Two folding drone blades are pinned between a hub below and this piece above. It rests on the hub's block, 46 × 26 mm, centred on the rotor's axis. M4 pivot screws stand 34 mm either side of the axis, each over an 18 mm friction washer that needs support all round. Four M3 cap screws with 5.5 mm heads, on a 24 mm circle at 45 degrees to the line of the pivots, hold the hub to the motor, and must be reached and removed with this piece in place. At 4100 rpm each blade pulls outward with 1.4 kN, half of it on this piece. Each also lifts with 42 N about 0.2 m beyond its pivot, and this piece shares that bending with the hub. The blades swing through 90 degrees each way beneath it. 800 a year.

The two blades pull against each other, so this is mainly a flat tension link. I cut it by laser from 3 mm 6061 sheet, and drill the pivot holes in a jig, because their spacing affects the balance.

At each 4.1 mm pivot hole, 700 N bears on 4 × 3 mm of metal: 58 MPa, against a yield of 240. The rounded ends are 19 mm across and so cover the 18 mm washers. Straight flanks run from them to a 30 mm wide middle.

That width makes room for four 6 mm holes, which let the cap screws and their heads through. The whole propeller can then be balanced on the bench and taken off without undoing the pivots. Across two of these holes 47 mm² remain, which see 15 MPa. Bending from the blades' lift comes on top, and its fatigue is to be tested.

The part in build123d (millimetres):

```python
"""Hub plate. The hub's screws pass through it, so that the propeller comes off whole."""

from math import asin, cos, degrees, radians, sin
from build123d import *

PROP_CIRCLE = 24
PIVOT_R = 34
PIVOT_HOLE = 4.1
HUB_END_D = 19
HUB_PLATE, HUB_PLATE_WIDTH, HUB_COUNTERBORE = 3, 30, 6


def turned(x, z, angle):
    """The point x, z swung anticlockwise about the origin."""
    a = radians(angle)
    return x * cos(a) - z * sin(a), x * sin(a) + z * cos(a)


def lozenge(width):
    """The plan of a hub's plates: round ends on the blade pivots, joined by tangents to a round middle."""
    lean = degrees(asin((width - HUB_END_D) / 2 / PIVOT_R))
    (a, b), (c, d) = turned(0, width / 2, -lean), turned(0, HUB_END_D / 2, -lean)
    with BuildSketch() as plan:
        with BuildLine():
            for s in (1, -1):
                ThreePointArc((-s * a, s * b), (0, s * width / 2), (s * a, s * b))
                Line((s * a, s * b), (s * (PIVOT_R + c), s * d))
                ThreePointArc((s * (PIVOT_R + c), s * d), (s * (PIVOT_R + HUB_END_D / 2), 0), (s * (PIVOT_R + c), -s * d))
                Line((s * (PIVOT_R + c), -s * d), (s * a, -s * b))
        make_face()
    return plan.sketch


PROP_SPOTS = [turned(PROP_CIRCLE / 2, 0, angle) for angle in (45, 135, 225, 315)]
PIVOT_SPOTS = [(PIVOT_R, 0), (-PIVOT_R, 0)]

with BuildPart() as plate:
    extrude(lozenge(HUB_PLATE_WIDTH), amount=HUB_PLATE)
    with Locations(*PIVOT_SPOTS):
        Hole(PIVOT_HOLE / 2)
    with Locations(*PROP_SPOTS):
        Hole(HUB_COUNTERBORE / 2)

result = plate.part
```
